Above the engine of an orchard sprayer, a shelf carries the spray pump. Two of these members form its sides. Distances run forward from the rear post's axis.

- Each rests on two posts, 30 mm square, at 0 and 288 mm.
- Between the pair are welded cross tubes at 0 and 613 mm and pump bearers at 158 and 260 mm, all 30 mm square.
- The pump weighs 8 kg, and its belt pulls down with about 300 N. The two sides share this.
- The right-hand one also holds the engine's pull knob at 437 mm, in a bought clip that springs over a 30 mm square section.
- A fixed post stands 17 mm behind the datum, and the shelf must slide up and down past it.
- Twenty a year, for outdoor use.

The clip settles the section: 30 mm square. Tube with a 2 mm wall in S235 is ample for the load and matches the posts and cross tubes, so all the tops and undersides line up for welding.

Each side carries about 190 N, mostly between the posts. Even as a single load midway between the pump bearers, that would make only 11 N m, or 6 MPa. The front end overhangs the second post by 325 mm, but only the cross tube and the knob hang there.

I saw it square to 643 mm. It starts 15 mm behind the datum, flush with the rear post, which leaves 2 mm to the fixed post when the shelf moves. It ends flush with the front cross tube. Nothing is bolted through it, so it has no holes, and the same piece serves left and right.

The model, in CadQuery:

```python
"""Shelf rail.

It lies along z, which runs forward from its rear end, 15 mm behind the datum.
REAR_POST_X, SUB_REAR and SHELF_END are places along the whole machine: there the fixed post has its axis at 175 and its front face at 190, and the datum lies at 207.
"""

import cadquery as cq

TUBE, WALL = 30, 2
TUBE_INNER_R = 1
REAR_POST_X = 175
SUB_PLAY = 2  # to the fixed post, at the rear end
SHELF_END = 835
SUB_REAR = REAR_POST_X + TUBE / 2 + SUB_PLAY


def tube(length, w=TUBE, h=TUBE, wall=WALL):
    """Steel tube along z."""
    outer = (
        cq.Workplane("XY")
        .rect(w, h)
        .extrude(length)
        .edges("|Z")
        .fillet(TUBE_INNER_R + wall)
    )
    inner = (
        cq.Workplane("XY")
        .rect(w - 2 * wall, h - 2 * wall)
        .extrude(length)
        .edges("|Z")
        .fillet(TUBE_INNER_R)
    )
    return outer.cut(inner)


def make_shelf_rail():
    return tube(SHELF_END - SUB_REAR)


result = make_shelf_rail()
```
